Please draw the mudguard for the patrol robot's right wheel. It keeps spray and stones off the body and hands off the tread.

Datum: the axle line where it meets the hull's flat outer face; measure outboard, fore and aft, and up. The tyre is 494 mm across and fills the space from 50 to 188 mm outboard. The wheel is taken off straight sideways, with the guard left on.

The hull has M5 threads 334 mm up, at 0, 80 and 160 mm fore and aft, and one more 207 mm ahead and 316 mm up. The body bulges out above 370 mm. Its flat side narrows to a waist 280 mm up, where it ends 256 mm ahead and 196 mm aft. Stay within 240 mm outboard.

It carries only its own weight and road shake, outdoors in rain. Build scatter of the hull is about half a millimetre. 40 a year.

A guard with flat facets can be folded from one sheet without a tool, so it is 2 mm aluminium 5052, laser cut and bent.

The top lies 347 mm above the axle, which leaves 98 mm over the tyre for mud and stones. Front and rear flaps drop from it at 23 degrees from upright and clear the tread by more than 70 mm. Outboard, a sloping band leads to a skirt 187 mm from the hull. The skirt ends 251 mm above the axle, 4 mm higher than the tyre, so the wheel slides out under it.

A flange turned down along the hull takes five screws, whose heads lie inside the wheel arch. A small tab on the front flap takes the sixth. Holes of 6.5 mm for M5 take up the hull's scatter. Each flap runs on downward as a narrow tail, the front one beside the hull. At the rear the hull's waist falls short: from 293 mm above the axle down, flap and tail stand up to 10 mm behind the hull's edge, and spray and small stones get through that slot to the body, which the guard should keep them off. The rear flap still lacks a flange there: 25 mm wide, bent forward from its inboard edge, from 300 mm above the axle down to the tail's end, with a relief cut at its upper end. It will lie on the hull's flat side and lap the edge by at least 13 mm.

The model, in CadQuery:

```python
"""Right fender, in the robot's coordinates: x = 0 is the robot's middle, z = 0 the floor, and it faces -y.
The brief's datum lies at (-231, 30, 247), and outboard is -x. The left fender is built first, then mirrored."""

import math
import cadquery as cq

SKIN = 2  # aluminium panels; every bend has an inside radius of one thickness
SEAM = 0.3
LOOSE = {4: 5.4, 5: 6.5}  # holes of covers: they take up the scatter of bends and welds, and let the gaps be set
AXLE_Y = 30
HULL_X = 231
FENDER_Z, FENDER_HALF, FENDER_X, FENDER_RAKE = 594, 180, 409, 23
SKIRT_X, SKIRT_BEND, SKIRT_LOW, FLAP_LOW, FLAP_TAIL = 418, 548, 498, 475, 426
FLAP_TAB, FLAP_TAB_L = (549, 567), 22  # the front flap's tab: its heights on the flap, and its length


def edges_of(facet):
    return list(zip(facet, facet[1:] + facet[:1]))


def inset(points, by):
    """A polygon with its edges moved inward; by has one size for each edge."""
    corners = [cq.Vector(*p) for p in points]
    turn = math.copysign(1, sum(a.cross(b).z for a, b in edges_of(corners)))
    inward = [cq.Vector(0, 0, turn).cross(b - a).normalized() for a, b in edges_of(corners)]
    moved = []
    for k, corner in enumerate(corners):
        m, n = inward[k - 1], inward[k]
        skew = m.cross(n).z
        moved.append((corner.x + (by[k - 1] * n.y - by[k] * m.y) / skew, corner.y + (by[k] * m.x - by[k - 1] * n.x) / skew))
    return moved


def normal_of(facet):
    return sum((a.cross(b) for a, b in edges_of(facet)), cq.Vector()).normalized()


def lip(a, b, toward, width, back=(0, 0)):
    """A flange on the edge a to b, cut back from the edge's ends."""
    a, b, out = cq.Vector(a), cq.Vector(b), cq.Vector(toward).normalized() * width
    a, b = a + (b - a).normalized() * back[0], b - (b - a).normalized() * back[1]
    return [a, b, b + out, a + out]


def shared(a, b, c, d):
    """Whether the edges a to b and c to d lie on one line and overlap."""
    way = (b - a).normalized()
    low, high = sorted(((c - a).dot(way), (d - a).dot(way)))
    return max((c - a).cross(way).Length, (d - a).cross(way).Length) < 0.01 and min(high, (b - a).Length) - max(low, 0) > 1


def folded(facets, outward, t=SKIN):
    """Folded sheet from the facets of its outer face. The first faces outward; each later one hangs by its first edge
    on an earlier one. Facets that meet without a bend are trimmed to a corner seam."""
    facets = [[cq.Vector(p) for p in facet] for facet in facets]
    if normal_of(facets[0]).dot(cq.Vector(outward)) < 0:
        facets[0].reverse()

    trims, bends = [[0] * len(facet) for facet in facets], []
    for child, facet in enumerate(facets[1:], 1):
        parent, k = next((i, k) for i in range(child) for k, edge in enumerate(edges_of(facets[i])) if shared(*edge, *facet[:2]))
        a, b = edges_of(facets[parent])[k]
        if (b - a).dot(facet[1] - facet[0]) > 0:
            facet[:] = [facet[1], facet[0], *facet[:1:-1]]
        n, m = normal_of(facets[parent]), normal_of(facet)
        angle, convex = n.getAngle(m), n.cross(m).dot(b - a) > 0
        trims[parent][k] = trims[child][0] = (2 * t if convex else t) * math.tan(angle / 2)
        bends.append((parent, k, child, math.degrees(angle), convex))
    for i, facet in enumerate(facets):
        for k, edge in enumerate(edges_of(facet)):
            for other in facets:
                if other is not facet and not trims[i][k] and any(shared(*edge, *e) for e in edges_of(other)):
                    trims[i][k] = t * math.tan(normal_of(facet).getAngle(normal_of(other)) / 2) + SEAM / 2

    planes = [cq.Plane(origin=facet[0], xDir=facet[1] - facet[0], normal=normal_of(facet)) for facet in facets]
    flats = [inset([plane.toLocalCoords(p).toTuple()[:2] for p in facet], by) for plane, facet, by in zip(planes, facets, trims)]
    corners = [[plane.toWorldCoords(p) for p in flat] for plane, flat in zip(planes, flats)]

    pieces = [cq.Workplane(plane).polyline(flat).close().extrude(-t) for plane, flat in zip(planes, flats)]
    for parent, k, child, angle, convex in bends:
        a, b = edges_of(corners[parent])[k]
        way, n = (b - a).normalized(), planes[parent].zDir
        low, high = max((corners[child][1] - a).dot(way), 0), min((corners[child][0] - a).dot(way), (b - a).Length)
        axis = ((0, -2 * t), (1, -2 * t)) if convex else ((0, t), (-1, t))
        pieces.append(
            cq.Workplane(cq.Plane(origin=a, xDir=way, normal=way.cross(n)))
            .moveTo(low, -t)
            .rect(high - low, t, centered=False)
            .revolve(angle, *axis)
        )

    sheet = pieces[0]
    for piece in pieces[1:]:
        sheet = sheet.union(piece)
    return sheet


def flap_reach(z):
    return FENDER_HALF + (FENDER_Z - z) * math.tan(math.radians(FENDER_RAKE))


FLAP_OUT = cq.Vector(0, -math.cos(math.radians(FENDER_RAKE)), math.sin(math.radians(FENDER_RAKE)))  # square to the front flap
TAB_SCREW = cq.Vector(0, AXLE_Y - flap_reach(sum(FLAP_TAB) / 2), sum(FLAP_TAB) / 2) + FLAP_OUT * 13
arch_seats = [(AXLE_Y + 80 * k, FENDER_Z - 13) for k in range(-2, 3)]  # in the wheel arch
tab_seats = [(TAB_SCREW.y, TAB_SCREW.z)]
fender_seats = arch_seats + tab_seats


def make_left_fender():
    at = lambda x, s, z: (x, AXLE_Y + s * flap_reach(z), z)
    top = [at(HULL_X, -1, FENDER_Z), at(FENDER_X, -1, FENDER_Z), at(FENDER_X, 1, FENDER_Z), at(HULL_X, 1, FENDER_Z)]
    flap = [(HULL_X, FENDER_Z), (FENDER_X, FENDER_Z), (SKIRT_X, SKIRT_BEND), (SKIRT_X, SKIRT_LOW), (FENDER_X, FLAP_LOW), (338, FLAP_LOW), (HULL_X + 20, FLAP_LOW - 20),
        (HULL_X + 20, FLAP_TAIL), (HULL_X, FLAP_TAIL)]
    low, high = FLAP_TAB
    relief = [(HULL_X, low - SKIN), (HULL_X + SKIN, low - SKIN), (HULL_X + SKIN, high + SKIN), (HULL_X, high + SKIN)]
    band = lambda x0, z0, x1, z1: [at(x0, -1, z0), at(x0, 1, z0), at(x1, 1, z1), at(x1, -1, z1)]
    fender = folded([top, band(FENDER_X, FENDER_Z, SKIRT_X, SKIRT_BEND), band(SKIRT_X, SKIRT_BEND, SKIRT_X, SKIRT_LOW),
                     [at(x, 1, z) for x, z in flap], [at(x, -1, z) for x, z in flap + relief], lip(top[3], top[0], (0, 0, -1), 32, (6, 6)),
                     lip(at(HULL_X + SKIN, -1, low), at(HULL_X + SKIN, -1, high), FLAP_OUT, FLAP_TAB_L)], (0, 0, 1))
    holes = cq.Workplane("YZ", origin=(HULL_X, 0, 0)).pushPoints(fender_seats).circle(LOOSE[5] / 2).extrude(SKIN)
    return fender.cut(holes)


result = make_left_fender().mirror("YZ")
```
